An extruder's feed screw is driven by a gearbox right above it. This part joins the two shafts. Heights share one datum.

- Screw shaft: 14 mm, ends at 48; a 5 × 5 × 14 key with round ends, its middle at 39.
- Gearbox shaft: 14 mm, from 49 upward; the same key, its middle at 59.
- Both keys face the same way and stand 2 mm out of the shafts.
- Room: a round housing, 35 mm inside, free from 28 to 73.
- The gearbox goes on last, with this part already on its shaft. After that only an 8 mm hole in the housing's side, at height 39, gives access.
- Torque: 14 N m rated, 40 at peak, at up to 120 rpm. A bearing takes the thrust.
- 3,000 a year.

The keys decide the material. Their straight flanks are 9 mm long and stand 2 mm out, so the peak presses on them with 40 / 0.008 / (9 × 2) = 280 MPa. That is right at the yield of 6061-T6 aluminium, while C45 has some in hand. At rated torque it is under 100 MPa.

The shafts share one housing and one axis, so a rigid sleeve will do: 28 mm outside, from height 30 to 68, which covers both keys and leaves 3.5 mm to the housing all round. It is turned, and one keyway is broached through its whole length, so both keys line up by themselves.

An M4 set screw sits over each key, at 39 and 59, and presses on the key instead of scarring the shaft. The wall there is 4.7 mm, over six turns of thread. The upper screw is tightened on the bench, the lower one through the hole in the housing.

The part in FreeCAD (millimetres):

```python
"""Coupling."""

import FreeCAD as App
import Part
from FreeCAD import Vector

LEAD_IN = 0.5
KEYS = {8: 3, 12: 4, 14: 5, 19: 6, 27: 3, 56: 6}  # shaft: square key to DIN 6885 A; 27 and 56 are for hollow shafts, with smaller keys than the standard's
KEY_HEIGHTS = {3: (1.2, 1.4), 4: (1.5, 1.8), 5: (2, 2.3), 6: (2.5, 2.8)}  # key: what stands out of the shaft, depth of the keyway

SHANK_D = 14
KEY = KEYS[SHANK_D]
KEYWAY = KEY_HEIGHTS[KEY][1]
COUPLING_D, COUPLING_LOW, COUPLING_TOP, COUPLING_SCREW_Z = 28, 30, 68, (39, 59)
COUPLING_SCREW_D = 4  # ISO 4026; they bear on the keys


def turned(profile):
    """A solid of (radius, z) points, revolved about Z."""
    points = [Vector(r, 0, z) for r, z in profile]
    face = Part.Face(Part.makePolygon(points + points[:1]))
    return face.revolve(Vector(0, 0, 0), Vector(0, 0, 1), 360)


def block(x0, x1, y0, y1, z0, z1):
    return Part.makeBox(x1 - x0, y1 - y0, z1 - z0, Vector(x0, y0, z0))


def coupling_profile():
    c, r, bore = LEAD_IN, COUPLING_D / 2, SHANK_D / 2
    return [(bore + c, COUPLING_TOP), (r, COUPLING_TOP), (r, COUPLING_LOW), (bore + c, COUPLING_LOW), (bore, COUPLING_LOW + c), (bore, COUPLING_TOP - c)]


def coupling_cuts():
    """The screw holes, from the bore out through the +X side."""
    return [Part.makeCylinder(COUPLING_SCREW_D / 2, COUPLING_D / 2 + 1, Vector(0, 0, z), Vector(1, 0, 0)) for z in COUPLING_SCREW_Z]


coupling = turned(coupling_profile())
for tool in coupling_cuts():
    coupling = coupling.cut(tool)
coupling = coupling.cut(block(0, SHANK_D / 2 + KEYWAY, -KEY / 2, KEY / 2, COUPLING_LOW, COUPLING_TOP))

result = coupling.removeSplitter()
Part.show(result)
```
